After a coil has been drawn into a stator slot, something must close the slot's mouth and keep the wires off the bare steel; a year's motors take 144,000. Distances here are from the shaft's axis. The bore is at 25.5 mm and the mouth is 2 mm wide out to 26.3 mm. From there the slot opens to 3.7 mm at 27.2 mm, and its walls then spread by 7.5° each. A 0.25 mm film lines the walls from 27.2 mm outward and stands 3 mm out of both ends of the 60 mm core. The part slides in lengthwise behind the coil, inside this lining, and must not reach into the bore. The windings run on 200 V and reach about 100 °C.

A flat strip would leave a path to the steel at both edges, where the lining begins. I therefore fold the strip to a U with its open side towards the wires. Its legs run 3 mm along the inside of the lining, so no wire sees the joint directly.

The round nose has an outer radius of 1.6 mm. It rests on the two tooth tips, which are only 2 mm apart, and ends about 26.0 mm from the axis, 0.5 mm short of the bore. A length of 66 mm matches the lining at both ends.

A class F laminate, PET film between two fleeces, insulates well and stands 100 °C. It is cut on a steel-rule die and formed hot, so the U keeps its shape while it is pushed in. The laminate is 0.35 mm thick.

CAD program (FreeCAD, mm):

```python
"""Slot wedge."""

import math
import FreeCAD as App
import Part
from FreeCAD import Vector

DRAFT = 1.5
SHEET_T, SHEETS = 0.5, 120
STACK_L = SHEETS * SHEET_T
SLOTS = 24
SLOT_ANGLE = 360 / SLOTS
TOOTH_W = 3.4
SLOT_NECK_R = 27.2
SLOT_END_R = 35
LINER_T, LINER_PLAY, LINER_CUFF = 0.25, 0.02, 3
LINER_L = STACK_L + 2 * LINER_CUFF
WEDGE_T, WEDGE_NOSE_R, WEDGE_LAP = 0.35, 27.6, 3  # a U inside the liner; its round nose, about this centre, lies on both tooth tips


def polar(radius, angle):
    return radius * math.cos(math.radians(angle)), radius * math.sin(math.radians(angle))


def lean(height, angle=DRAFT):
    return height * math.tan(math.radians(angle))


def slot_half_width(x):
    """Half the width of a slot between parallel teeth, x from the axis along the slot's middle."""
    return lean(x, SLOT_ANGLE / 2) - TOOTH_W / 2 / math.cos(math.radians(SLOT_ANGLE / 2))


def slot_radius(centre):
    """Of the circle about x = centre that touches both teeth."""
    return slot_half_width(centre) * math.cos(math.radians(SLOT_ANGLE / 2))


LINER_FROM = SLOT_NECK_R + LINER_PLAY  # up under the tooth tips
WEDGE_END, WEDGE_INSET = LINER_FROM + WEDGE_LAP, 2 * LINER_PLAY + LINER_T


def slot_room(inset, start, centre=SLOT_END_R):
    """The room in a slot that lies along x, less inset at its walls, from x = start to a round end about x = centre."""
    r = slot_radius(centre) - inset
    dx, dy = polar(r, 90 + SLOT_ANGLE / 2)
    near = slot_half_width(start) - inset / math.cos(math.radians(SLOT_ANGLE / 2))
    upper, lower = Vector(centre + dx, dy, 0), Vector(centre + dx, -dy, 0)
    sides = Part.makePolygon([upper, Vector(start, near, 0), Vector(start, -near, 0), lower])
    end = Part.Arc(lower, Vector(centre + math.copysign(r, centre - start), 0, 0), upper).toShape()
    return Part.Face(Part.Wire(sides.Edges + [end]))


outer = slot_room(WEDGE_INSET, WEDGE_END, WEDGE_NOSE_R).extrude(Vector(0, 0, LINER_L))
inner = slot_room(WEDGE_INSET + WEDGE_T, WEDGE_END + 1, WEDGE_NOSE_R).extrude(Vector(0, 0, LINER_L))
wedge = outer.cut(inner)

result = wedge
Part.show(result)
```
